The right forearm and hand of a small humanoid form one piece. The hand grips nothing; it waves, and pushes a 10 g ball.

Datum: the elbow axis, front to back, at the tab plane of the elbow's servo, which this part holds. The output points rearward. Case 22.8 × 12.2 mm, 15.9 deep under the tabs, shaft 6.1 from the short end, tab holes 27.8 apart; the lead leaves the short end and must come out at the top. The upper arm's fork spans the servo, with faces 13 mm behind and 21 mm ahead of the tab plane, and has a 3.2 mm pivot hole in front.

With the arm hanging, the leg's flat outer side is 8 mm inward of the elbow axis, from 26 mm below it downward. The hand should reach 50 to 60 mm below the elbow. Keep it light, as the shoulder lifts it at arm's length. We build 300 a year.

The upper end is a sleeve of 33 × 15.5 mm round the servo. A steel pin glued in its floor, opposite the shaft, is the fork's idle pivot. A flared window at the top lets the lead out.

Below the sleeve the side walls run on into a plain paddle that ends 56.5 mm under the elbow. Its palm is 7 mm from the axis, which leaves 1 mm to the leg. Carried straight down, the sleeve's side would leave only 0.25 mm.

To save weight, the hand is hollow with 1.8 mm walls. The part is printed in ABS filament on its flat front, so the hollow's roof has to be bridged. Sloping ledges of 1 mm on each side cut that span to about 10 mm, and no support is shut inside.

CAD program (CadQuery, mm):

```python
"""Right forearm, hanging. The origin is on the elbow axis, 3.5 mm ahead of the servo's tab plane; x points rearward, y outward and z up."""

import math
import cadquery as cq

CASE_L = 22.8
CASE_W = 12.2
CASE_DOWN = 15.9
CASE_END = 6.1
TAB_PITCH = 27.8
CASE_MID = CASE_END - CASE_L / 2
TAB_X = (CASE_MID + TAB_PITCH / 2, CASE_MID - TAB_PITCH / 2)
PILOT = 1.6
PILOT_DEPTH = 6.8
PLAY = 0.2
LEAD_IN = 0.4
LEAD_TAPER = -35
END_PLAY = 0.6  # at each end of a pocket, under the tabs: together they pass the lead, folded against the case
GLUE_GAP = 0.1
SLEEVE_W, SLEEVE_D, SLEEVE_NEAR, SLEEVE_FAR, SLEEVE_R, SLEEVE_EDGE, SLEEVE_RIM = 15.5, 20.5, 11.5, 21.5, 3.2, 2, 0.6  # near and far: the two ends, from the axis
CHASE_T, CHASE_W, NOOK, NOOK_TOP = 2.7, 9, 9.4, 9  # ways for the leads and their plugs
CHASE_NEAR = CASE_DOWN + PLAY
CHASE_FAR = CHASE_NEAR + CHASE_T
PIVOT_BAR = 5.6  # crosses a pocket's floor and takes the pivot
DOWEL_D = 3
DOWEL_L = 6
DOWEL_OUT = 2.4
ARM_X = 3.5
HAND_TIP, HAND_PALM, HAND_WRIST, HAND_BULGE, HAND_FINGERS, HAND_W = 56.5, -7, (6.8, -22.5), (8.8, -33), -0.5, 19.5
WRIST_Z, WRIST_BLEND = -18, 6  # the sleeve's sides run into the hand
HAND_WALL = 1.8
HAND_LEDGE = 1


def block(x, y, z):
    """A box between two values on each axis."""
    return (
        cq.Workplane("XY")
        .box(abs(x[1] - x[0]), abs(y[1] - y[0]), abs(z[1] - z[0]))
        .translate((sum(x) / 2, sum(y) / 2, sum(z) / 2))
    )


def across(width):
    return -width / 2, width / 2


def flared(origin, length, width, depth, rise):
    """A rectangular well that goes down from its origin, and widens above it."""
    growth = 2 * rise * math.tan(math.radians(-LEAD_TAPER))
    flare = (
        cq.Workplane("XY", origin=origin)
        .rect(length, width)
        .workplane(offset=rise)
        .rect(length + growth, width + growth)
        .loft(ruled=True)
    )
    return cq.Workplane("XY", origin=origin).rect(length, width).extrude(-depth).union(flare)


ARM_SEAT = cq.Plane(origin=(ARM_X, 0, 0), xDir=(0, 0, 1), normal=(1, 0, 0))


def seated(part):
    return cq.Workplane(obj=part.val().moved(ARM_SEAT.location))


def sleeve():
    return (
        block((-SLEEVE_FAR, SLEEVE_NEAR), across(SLEEVE_W), (-SLEEVE_D, 0))
        .edges("|Z").fillet(SLEEVE_R)
        .edges("<Z").fillet(SLEEVE_EDGE)
        .edges(">Z").fillet(SLEEVE_RIM)
    )


def servo_pocket(depth=CHASE_FAR):
    """The room of a servo, with a lead-in, pilots for its tab screws and a nook for its lead."""
    pilots = (
        cq.Workplane("XY")
        .pushPoints([(x, 0) for x in TAB_X])
        .circle(PILOT / 2)
        .extrude(-PILOT_DEPTH)
    )
    return (
        flared((CASE_MID, 0, -LEAD_IN), CASE_L + 2 * END_PLAY, CASE_W + 2 * PLAY, depth - LEAD_IN, LEAD_IN)
        .union(pilots)
        .union(block((CASE_END, NOOK), across(CHASE_W), (-depth, -NOOK_TOP)))
        .cut(block(across(PIVOT_BAR), across(SLEEVE_W), (-SLEEVE_D, -CHASE_NEAR)))
    )


def pivot_pocket():
    """A servo's room, and the blind hole in which its pivot pin is glued."""
    hole = (
        cq.Workplane("XY", origin=(0, 0, -SLEEVE_D))
        .circle((DOWEL_D + GLUE_GAP) / 2)
        .extrude(DOWEL_L - DOWEL_OUT + GLUE_GAP)
    )
    lead_in = cq.Solid.makeCone(DOWEL_D / 2 + PLAY, DOWEL_D / 2 - PLAY, LEAD_IN, cq.Vector(0, 0, -SLEEVE_D))
    return servo_pocket().union(hole.union(cq.Workplane(obj=lead_in)))


def lead_window():
    """Where the leads leave the end of an arm's sleeve, over flared edges."""
    return flared(
        (ARM_X - (CHASE_FAR + NOOK_TOP) / 2, 0, SLEEVE_NEAR - 2 * LEAD_IN),
        CHASE_FAR - NOOK_TOP,
        CHASE_W,
        SLEEVE_NEAR - CASE_END,
        2 * LEAD_IN,
    )


def hand_blank(x):
    side = SLEEVE_W / 2
    wrist = [(HAND_PALM, HAND_WRIST[1]), (-side, WRIST_Z), (side, WRIST_Z), HAND_WRIST]
    return (
        cq.Workplane("YZ", origin=(x, 0, 0))
        .polyline([(HAND_FINGERS, -HAND_TIP), (HAND_PALM, -HAND_TIP), *wrist[:2], (-side, 0), (side, 0), *wrist[2:]])
        .threePointArc(HAND_BULGE, (HAND_FINGERS, -HAND_TIP))
        .close()
        .extrude(HAND_W)
        .edges("|X and <Z").fillet(3)
        .edges("|X")
        .filter(lambda e: HAND_WRIST[1] - 0.1 < e.Center().z < WRIST_Z + 0.1)
        .fillet(WRIST_BLEND)
    )


def make_right_forearm():
    front = ARM_X - SLEEVE_D
    blank = hand_blank(front)
    hand = blank.edges("(<X or >X) and (not >Z)").fillet(SLEEVE_EDGE)

    # the hand's hollow, whose roof is bridged without support between two sloping ledges
    hollow = (
        cq.Workplane("YZ", origin=(front, 0, 0))
        .add(blank.faces(">X").wires().vals())
        .toPending()
        .offset2D(-HAND_WALL)
        .extrude(HAND_W - 2 * HAND_WALL, combine=False)
        .translate((HAND_WALL - HAND_W, 0, 0))
        .faces(">X").edges().chamfer(HAND_LEDGE)
        .cut(block(across(2 * HAND_W), across(HAND_W), (-SLEEVE_FAR, 0)))
    )

    return (
        hand.union(seated(sleeve()))
        .cut(seated(pivot_pocket()))
        .cut(lead_window())
        .cut(hollow)
    )


result = make_right_forearm()
```
